- Lower half of a plate reader's read head: gathers nine light beams onto photodiodes and carries the upper half.
- Datum: middle of the eight well beams, on the block's underside (mm).
- Beams at x 0: eight along y at 9 pitch, a reference at y −90. Lenses 6.8 diameter, 3.6 thick.
- Below: a board against the underside, diodes 2 high, M3 screws at (0, 42) and (0, −60).
- Linear guide under z 0: four M3 threads, 15 x 16 about (−28, −25).
- Eccentric, 14 diameter, reaching z 8, circles (−60, −25) at 2.25 radius and moves the head along y.
- Upper half: 4 mm dowels at (±17.5, −90), M3 screws from below at (±11, −90).
- 2 mm sensor pin at (−57, 3).
- A drawer passes above at z 16. Stray light must be low.
- 1,000 a year.

Lens seats, dowels and slot must agree closely, so I mill them in one aluminium plate and anodise it black. At 14 mm thick it leaves 2 mm under the drawer.

Each lens lies in a 6.85 mm bed, 4 mm deep, on the edge of a 5 mm bore. Its top stays 1 mm below the surface, where the drawer can't touch it. At 9 mm pitch 2.15 mm of metal is left between beds. Pockets 2.5 mm deep make room for the diodes, so the board lies flat.

A wing reaches over the guide to the eccentric. Its slot is 14.06 mm wide, for 0.06 mm of play along y, and 24 mm long, because the eccentric sweeps 18.5 mm along x. The dowel holes are 3.98 mm for a press fit. Inside corners of the outline have 6.5 mm radii for a 12 mm cutter.

CAD program (CadQuery, mm):

```python
"""Lower lens block."""

import cadquery as cq

PITCH = {3: 0.5, 4: 0.7, 5: 0.8}
CLEAR = {3: 3.4, 4: 4.5}
pin_d = 2  # sensor pin
lower_h = 14
post_y = -90
channels = [9 * k - 31.5 for k in range(8)]  # SBS rows, pitch 9
guide = (-28, -25)
cam_x = -60
head_flag = (-57, 3)
eccentric_d = 14
lens_d = 6.8
lens_bed = 4
detector_screws, dowel_seats = [(0, 42), (0, -60)], (3.98, 4.02)


def pocket(x, y, width, length):
    """A rectangle with corners of radius 4.5, centred on (x, y)."""
    return cq.Sketch().rect(width, length).vertices().fillet(4.5).moved(cq.Location((x, y, 0)))


post_screws = [(x, post_y) for x in (-11, 11)]
dowels = [(x, post_y) for x in (-17.5, 17.5)]
guide_screws = [(guide[0] + x, guide[1] + y) for x in (-7.5, 7.5) for y in (-8, 8)]
fibres = [(0, y) for y in [*channels, post_y]]

wing = guide[1] - 22, guide[1] + 34
bottom = cq.Workplane("XY")
top = cq.Workplane("XY", origin=(0, 0, lower_h))

part = (
    cq.Workplane("XY")
    .polyline([
        (22, post_y - 8), (22, post_y + 8), (16, post_y + 20), (16, 48),
        (-16, 48), (-16, wing[1]), (cam_x - 16, wing[1]), (cam_x - 16, wing[0]),
        (-16, wing[0]), (-16, post_y + 20), (-22, post_y + 8), (-22, post_y - 8),
    ])
    .close()
    .extrude(lower_h)
)

# inner corners of the outline, then the wing's outer corners
part = (
    part.edges("|Z")
    .filter(lambda e: abs(abs(e.Center().x) - 16) < 0.01 and e.Center().y < 40)
    .fillet(6.5)
)
part = part.edges("|Z").edges("<X").fillet(3)

part = (
    part
    .copyWorkplane(top).pushPoints(dowels).hole(dowel_seats[0])
    # the eccentric's slot
    .copyWorkplane(bottom).placeSketch(pocket(cam_x, guide[1], 24, eccentric_d + 0.06)).cutBlind(lower_h)
    .copyWorkplane(bottom).placeSketch(pocket(0, 0, 11, 74)).cutBlind(2.5)
    .copyWorkplane(bottom).placeSketch(pocket(0, post_y, 11, 11)).cutBlind(2.5)
    # bores for the nine beams, with the lens beds on top
    .copyWorkplane(top).pushPoints(fibres).cboreHole(5, lens_d + 0.05, lens_bed)
    .copyWorkplane(top).pushPoints(guide_screws).cboreHole(CLEAR[3], 6, 4.5)
    .copyWorkplane(top).pushPoints(post_screws).hole(CLEAR[3])
    .copyWorkplane(bottom).pushPoints(post_screws).circle(6 / 2).cutBlind(3.5)
    .copyWorkplane(top).pushPoints([head_flag]).hole(pin_d)
    # blind threads, with the tap drill three pitches deeper
    .copyWorkplane(bottom).pushPoints(detector_screws).circle(3 / 2).cutBlind(6)
    .copyWorkplane(bottom).pushPoints(detector_screws).circle((3 - PITCH[3]) / 2).cutBlind(6 + 3 * PITCH[3])
)

result = part
```
